- Side beam of a portal. A bridge with a press runs along it and pushes up with 750 N on this side.
- Datum: line of the columns (x inwards), middle of the stroke (y), column tops (z); millimetres.
- Below: columns 50 x 60 at y = −260 and 450, each with M8 threads at ±14. Guide posts 25 in diameter, M8 in their ends, at y = ±120, standing 3 above the column tops.
- A cross tie hangs underneath on M8 screws at y = 290 and 345.
- On top, at z = 100: a rail 20 wide and 500 long at x = 23, with nine M5 screws at 60 pitch. This is the master rail and must lie straight.
- End stops: M6 at x = −8 and 18, y = ±263.
- Switches: M3 at (−16, ±207).
- Number a year: 30.

The beam joins columns and posts and gives the master rail a straight seat. A solid bar of 6061, 60 x 100 x 770 mm, milled in the vise, does this without welding or distortion.

It is stiff enough. With 750 N midway between columns 710 mm apart, it bends 0.016 mm. At a post's screw hole, 133,000 N mm / 75,000 mm³ = 1.8 MPa.

The column and post screws come from above, beside the rail. Their heads are sunk 55 mm, so they clamp 45 mm at most and an M8 x 60 is long enough. Seats 3 mm deep underneath centre the posts.

Two 4 mm dowels at y = ±180 touch the rail's outer flank. Pushed against them, the rail lies in line before its screws are tightened. Their holes are 0.02 mm undersize for a press fit.

CAD program (CadQuery, mm):

```python
"""Left beam. Here x runs from the portal's middle: the line of the columns lies at x = -340."""

import cadquery as cq

UP, DOWN = 1, -1
PITCH = {3: 0.5, 5: 0.8, 6: 1, 8: 1.25}  # ISO coarse
CLEARANCE = {8: 9}  # ISO 273 medium
COUNTERBORE = {8: 15}  # for ISO 4762 heads
LEAD_IN = 0.5


def pm(value, about=0):
    """Two values, either side of about."""
    return about - value, about + value


def grid(us, vs):
    return [(u, v) for u in us for v in vs]


def row(pitch, count, about=0):
    return [about + pitch * (k - (count - 1) / 2) for k in range(count)]


def tapped(body, points, way, m, depth):
    """Threads at their major diameter; the tap drill runs three pitches on."""
    drill = round(m - PITCH[m] + 0.01, 1)
    return (
        body.pushPoints(points)
        .circle(m / 2)
        .cutBlind(way * depth)
        .pushPoints(points)
        .circle(drill / 2)
        .cutBlind(way * (depth + 3 * PITCH[m]))
    )


RAIL_W, RAIL_PITCH, RAIL_WIDE = 20, 60, 44
SHAFT_D = 25
DATUM_D, PIN_PRESS = 4, 0.02  # rails lie against the pins
PIN_IN = 7
BUFFER_L = 20
STOP_SCREWS = (13, 8)
SENSOR_SCREW = 15
SENSOR_GAP = 2
PORTAL_X = 340
COLUMN_D = 60
COLUMN_Y = (-260, 450)
COLUMN_SCREWS = [(-PORTAL_X, y) for about in COLUMN_Y for y in pm(14, about)]
BEAM_X, BEAM_H, BEAM_SUNK = (-365, -305), 100, 55
BEAM_Y = (COLUMN_Y[0] - COLUMN_D / 2, COLUMN_Y[1] + COLUMN_D / 2)
POSTS, POST_SEAT = grid([-PORTAL_X], pm(120)), 3
REAR_TIE_SCREWS = grid([-PORTAL_X], (290, 345))
STROKE = 150
STROKE_RAIL_X = 317
STROKE_RAIL_L = 500
BRIDGE_Y = 85
RAIL_SCREWS = grid([-STROKE_RAIL_X], row(RAIL_PITCH, (STROKE_RAIL_L - 12) // RAIL_PITCH + 1))
STROKE_DATUM = grid([-STROKE_RAIL_X - (RAIL_W + DATUM_D) / 2], pm(180))  # the left rail is the master
STROKE_STOPS = grid(pm(STOP_SCREWS[0], sum(BEAM_X) / 2), pm(STROKE + BRIDGE_Y + BUFFER_L + STOP_SCREWS[1]))
STROKE_SENSORS = grid([-STROKE_RAIL_X - RAIL_WIDE / 2 - SENSOR_GAP - SENSOR_SCREW], pm(207))  # trip 10 before the buffers

BOTTOM = cq.Workplane("XY")
TOP = cq.Workplane("XY", origin=(0, 0, BEAM_H))

beam = (
    cq.Workplane("XY", origin=(BEAM_X[0], BEAM_Y[0], 0))
    .box(BEAM_X[1] - BEAM_X[0], BEAM_Y[1] - BEAM_Y[0], BEAM_H, centered=False)
    .copyWorkplane(TOP)
    .pushPoints(COLUMN_SCREWS + POSTS)
    .cboreHole(CLEARANCE[8], COUNTERBORE[8], BEAM_SUNK)
)

# Seats for the posts, each with its lead-in
beam = (
    beam.copyWorkplane(BOTTOM)
    .pushPoints(POSTS)
    .circle(SHAFT_D / 2)
    .cutBlind(POST_SEAT)
    .faces("<Z")
    .edges("%CIRCLE")
    .filter(lambda e: e.radius() > SHAFT_D / 2 - 0.1)
    .chamfer(LEAD_IN)
)

beam = tapped(beam.copyWorkplane(BOTTOM), REAR_TIE_SCREWS, UP, 8, 18)
beam = tapped(beam.copyWorkplane(TOP), RAIL_SCREWS, DOWN, 5, 13)
beam = tapped(beam, STROKE_STOPS, DOWN, 6, 12)

pin_bore = DATUM_D - PIN_PRESS
beam = (
    beam.pushPoints(STROKE_DATUM)
    .cskHole(pin_bore, pin_bore + 2 * LEAD_IN, 90, PIN_IN)
    .pushPoints(STROKE_DATUM)
    .hole(round(pin_bore - 0.2, 1), PIN_IN + 1)  # room under the reamer
)
beam = tapped(beam, STROKE_SENSORS, DOWN, 3, 8)

result = beam
```
